The two status lamps in a plug-in surge module need a 120 V feed from a socket clip at the back to a small board at the front. The current is under 5 mA.

Measure in mm from the back wall's outer face (Y 0, positive outward), the housing's joint plane (X 0) and mid-height (Z 0).

- Back wall, 2 thick: slot 6.6 along Z, 1.41 along X, at Z 25.
- Clip: 8 wide, for 1.21 thick blades, grips at Y 10.8. It must take hold after the module's other two blades, which end at Y 14.
- Board: Y -45.8 to -44.2, with a 2.2 hole at X 0, Z 25.2.
- Paired housing ribs, 1.31 apart, at Y -39.4, -30 and -6.9.
- Top wall: Z 30.
- Neutral terminal, same plane: top edge at Z 20.3 up to Y -8, sloping to Z 17 at Y -5.5 and beyond. Keep 3.2 away.

Plugging force is 17 N. Indoors, -25 to 60 °C. Yearly need: 60,000.

At 5 mA the current sets no size here; the clip, the board hole and the clearance to neutral do. Everything it meets lies at X 0, so it is a flat stamping in 1.21 mm brass, the clip's blade thickness, tinned for contact and solder.

- **Blade:** 8 mm wide and 12.6 mm long. It ends 1.4 mm short of the other two, so its clip opens last and the push is spread out. It still passes the grip line by 1.8 mm.
- **Neck:** 6.4 mm wide in the wall's slot. The shoulders on both sides of the wall take the 17 N, which would otherwise reach the soldered tail.
- **Lane:** 2.4 mm wide at the front, with its lower edge at Z 23.6, 3.3 mm above the neutral terminal. It steps down to the blade's lower edge only at Y -4.5, where neutral has dropped away. A step ahead of Y -8 would leave a gap of only 0.7 mm.
- **Tail:** 1.6 × 1.21 mm, 2.0 mm across its corners, so it enters the 2.2 mm hole.

The part in CadQuery (millimetres):

```python
"""Lamp terminal. y runs back from the module's front face: the brief's Y 0 is y = 52 (MOD_L). x and z are the brief's."""

import cadquery as cq

MOD_L = 52
WALL = 2
RIB = 1.4
PLAY = 0.2
BRASS = 1.21
MOV_Y = 28
SENSE = 25  # z
BLADE_W = 8
NECK = 0.8
STRIP_Y = 11
LANE_W = 2.4
SENSE_L = 12.6  # the lamp blade enters its clip last, which eases the push
TAIL_W = 1.6
SENSE_TAIL = 25.2
LAMP_BOARD_Y = 6.2
TRIP_Y = 31  # this and the next two only serve to place the rear rib
CUP_Y = 9.3
CUP_D = 7.8
REAR_RIB = TRIP_Y + CUP_Y + CUP_D / 2 + PLAY + RIB / 2

BLADE_ROOT, TAIL_TIP = MOD_L - WALL - 0.1, LAMP_BOARD_Y - 1


def blade(z, length):
    """Outline (y, z) of a plug blade, necked where the shell's back wall holds it."""
    outside, half = MOD_L + 0.1, BLADE_W / 2
    edge = [(BLADE_ROOT, half), (BLADE_ROOT, half - NECK), (outside, half - NECK), (outside, half), (MOD_L + length, half)]
    return [(y, z - v) for y, v in edge] + [(y, z + v) for y, v in edge[::-1]]


def corners(*points):
    """Selects the edges along X that pass through two points (y, z)."""
    first, second = (cq.selectors.NearestToPointSelector((0, y, z)) for y, z in points)
    return first + second


tail, high = SENSE_TAIL - TAIL_W / 2, SENSE_TAIL + TAIL_W / 2
low = high - LANE_W
shoulder, tip = BLADE_ROOT - LANE_W, MOD_L + SENSE_L
bottom, top = SENSE - BLADE_W / 2, SENSE + BLADE_W / 2

lamp_outline = [
    (TAIL_TIP, tail), (STRIP_Y, tail), (STRIP_Y, low), (shoulder, low), (shoulder, bottom),
    *blade(SENSE, SENSE_L), (REAR_RIB - RIB, top), (MOV_Y, high), (TAIL_TIP, high),
]

result = (
    cq.Workplane("YZ")
    .workplane(offset=-BRASS / 2)
    .polyline(lamp_outline)
    .close()
    .extrude(BRASS)
    .edges(corners((shoulder, low), (shoulder, bottom)))
    .fillet(1)
    .edges(corners((tip, bottom), (tip, top)))
    .fillet(1.5)
)
```
